- Closes the cable channel along a robot's upper arm. The arm swings fast, so low mass is welcome.
- Measure x along the arm from the shoulder axis, and y from the arm's centre line; mm.
- Channel: 58 wide, open from x 86 to 490, in a flat milled face at least 94 wide, which runs from x 92 to 467.
- Six M4 threads at x 141, 272 and 403, y ±37.
- A corrugated conduit, 42 across, rises out of the channel at both ends. It needs a free way out up to x 134 at the shoulder end, and from x 412 at the elbow end.
- The cover must come off without disconnecting the conduit.
- No load but a hand leaning on it. Dust and splashes; the channel needn't be sealed.
- 400 pieces a year.

A flat plate is enough, as the face is flat and nothing has to be sealed. I cut it by laser from 2 mm 5052-H32. It weighs about 0.16 kg; steel of the same thickness would weigh nearly three times as much on a fast arm.

The plate is 368 × 90 mm and stays inside the 94 mm face. At each end an open notch, 44 mm wide with a round bottom, leaves 1 mm on either side of the conduit. Because the notches are open, the cover lifts straight off with the conduit in place. A closed hole would have to be threaded over it.

Beside each notch a leg 23 mm wide remains. The six 4.5 mm holes are 8 mm from the long edges. The edges are broken and the plate is powder coated.

The part in build123d (millimetres):

```python
"""Arm cover. The origin is the plate's middle, at x 279 from the shoulder axis; the underside, on the milled face, is z = 0."""

import math
from typing import NamedTuple
from build123d import *

DRAFT = 1.5
PITCH = {2.5: 0.45, 3: 0.5, 4: 0.7, 5: 0.8, 6: 1, 8: 1.25, 10: 1.5, 12: 1.5, 14: 2, 16: 2}      # M12 is fine
CLEARANCE = {2.5: 2.9, 3: 3.4, 4: 4.5, 5: 5.5, 6: 6.6, 8: 9, 10: 11, 14: 15.5, 16: 18}
COUNTERBORE = {3: 6.5, 4: 8, 5: 10, 6: 11, 8: 15}
CUT = Mode.SUBTRACT


def level(z, x=0, y=0):
    return Plane((x, y, z), (1, 0, 0), (0, 0, 1))


def corners(w, h, x=0, y=0):
    return [(x + a * w / 2, y + b * h / 2) for a, b in ((-1, -1), (1, -1), (1, 1), (-1, 1))]


def lean(height, draft=DRAFT):
    return height * math.tan(math.radians(draft))


def outline(points):
    """A closed sketch through (x, y), or (x, y, radius) where the corner is rounded."""
    if sum(a[0] * b[1] - a[1] * b[0] for a, b in zip(points, points[1:] + points[:1])) < 0:
        points = points[::-1]
    path = []
    for before, here, after in zip(points[-1:] + points[:-1], points, points[1:] + points[:1]):
        p = Vector(*here[:2])
        if len(here) < 3 or not here[2]:
            path.append((p,))
            continue
        a, b = (Vector(*before[:2]) - p).normalized(), (Vector(*after[:2]) - p).normalized()
        half = math.acos(a.dot(b)) / 2
        leg = here[2] / math.tan(half)
        path.append((p + a * leg, p + (a + b).normalized() * here[2] * (1 / math.sin(half) - 1), p + b * leg))
    edges = []
    for here, after in zip(path, path[1:] + path[:1]):
        if len(here) == 3:
            edges.append(Edge.make_three_point_arc(*here))
        if (here[-1] - after[0]).length > 1e-6:
            edges.append(Edge.make_line(here[-1], after[0]))
    return Face(Wire(edges))


def oblong(w, h, r=0, x=0, y=0):
    return outline([(*p, r) for p in corners(w, h, x, y)])


def boss(sketch, plane, height, draft=0, mode=Mode.ADD):
    """Extrudes a sketch from the plane; a negative height goes behind it, and a negative draft widens."""
    if not draft:
        extrude(plane * sketch, height, dir=plane.z_dir, mode=mode)
    elif draft < 0:
        wider = Face(sketch.outer_wire().offset_2d(lean(abs(height), -draft), Kind.INTERSECTION))
        boss(wider, plane.offset(height), -height, -draft, mode)
    else:
        drafted = Solid.extrude_taper(sketch, (0, 0, abs(height)), draft)
        add(plane * (drafted if height > 0 else drafted.mirror(Plane.XY)), mode=mode)


class Holes(NamedTuple):
    """A pattern of holes that go in against the plane's normal. Threads are plain, at the major diameter."""
    plane: Plane
    spots: list
    d: float
    depth: float
    thread: float = 0        # the depth that is tapped
    through: bool = False
    sunk: tuple = ()         # a counterbore: diameter, depth
    reamed: bool = False
    name: str = ""
    point: float = 140       # the drill's

    def at(self, place):
        return self._replace(plane=Plane(place * self.plane.location))

    @property
    def drill(self):
        return round(self.d - PITCH[self.d], 2) if self.thread else self.d

    def tools(self):
        r, core = self.d / 2, self.drill / 2
        mouth = [(0, 0), (self.sunk[0] / 2, 0), (self.sunk[0] / 2, -self.sunk[1]), (r, -self.sunk[1])] if self.sunk else [(0, 0), (r, 0)]
        step = [(r, -self.thread), (core, -self.thread)] if 0 < self.thread < self.depth else []
        end = [(core if step else r, -self.depth), (0, -self.depth - (0 if self.through else lean(core, 90 - self.point / 2)))]
        tool = Solid.revolve(Plane.XZ * outline(mouth + step + end), 360, Axis.Z)
        return [tool.moved(self.plane.location * Pos(*p)) for p in self.spots]

    def threads(self):
        ends = lambda p, z: [round(v, 3) for v in self.plane.from_local_coords((*p, z))]
        return [{"male": False, "d": self.d, "pitch": PITCH[self.d], "from": ends(p, 0), "to": ends(p, -self.thread)} for p in self.spots if self.thread]


class Screws(NamedTuple):
    """A screwed joint: the plane is the face between its two pieces, and the heads stand grip above it."""
    plane: Plane
    spots: list
    size: float
    length: float
    grip: float
    name: str = ""

    def at(self, place):
        return self._replace(plane=Plane(place * self.plane.location))

    def tapped(self, through=0):
        thread = math.ceil(self.length - self.grip + 1.5 * PITCH[self.size])
        depth = through or thread + math.ceil(3 * PITCH[self.size])
        return Holes(self.plane, self.spots, self.size, depth, through or thread, bool(through), name=self.name)

    def cleared(self, sunk=0, gap=0):
        """The holes of the piece under the heads; sunk: the depth of its counterbores; gap: what lies between it and the face."""
        return Holes(self.plane.offset(self.grip + sunk), self.spots, CLEARANCE[self.size], self.grip + sunk - gap, 0, True,
                     (COUNTERBORE[self.size], sunk) if sunk else (), name=self.name)

    def places(self, height=None):
        return [self.plane.location * Pos(*p, self.grip if height is None else height) for p in self.spots]


def machine(cuts):
    for cut in cuts:
        add(cut.tools(), mode=CUT)


COVER_T = 2
ARM_COVER, ARM_COVER_X, NOTCH_W, NOTCH_ENDS = (368, 90), 279, 44, (134, 412)
ARM_COVER_SCREWS = Screws(level(0), [(x - 7, y) for x in (-131, 0, 131) for y in (-37, 37)], 4, 10, COVER_T, "arm cover")


def plate(sketch, thickness, holes, windows=()):
    with BuildPart() as sheet:
        boss(sketch, Plane.XY, thickness)
        for window in windows:
            boss(window, Plane.XY, thickness, mode=CUT)
        machine(holes)
    return sheet.part


def through(joint, thickness):
    return Holes(level(thickness), joint.spots, CLEARANCE[joint.size], thickness, through=True)


def slot(width, travel, x, y):
    return oblong(width + travel, width, width / 2, x, y)


notches = [slot(NOTCH_W, 100, end - ARM_COVER_X + way * (50 + NOTCH_W / 2), 0) for end, way in zip(NOTCH_ENDS, (-1, 1))]

result = plate(oblong(*ARM_COVER, 5), COVER_T, [through(ARM_COVER_SCREWS, COVER_T)], notches)
```
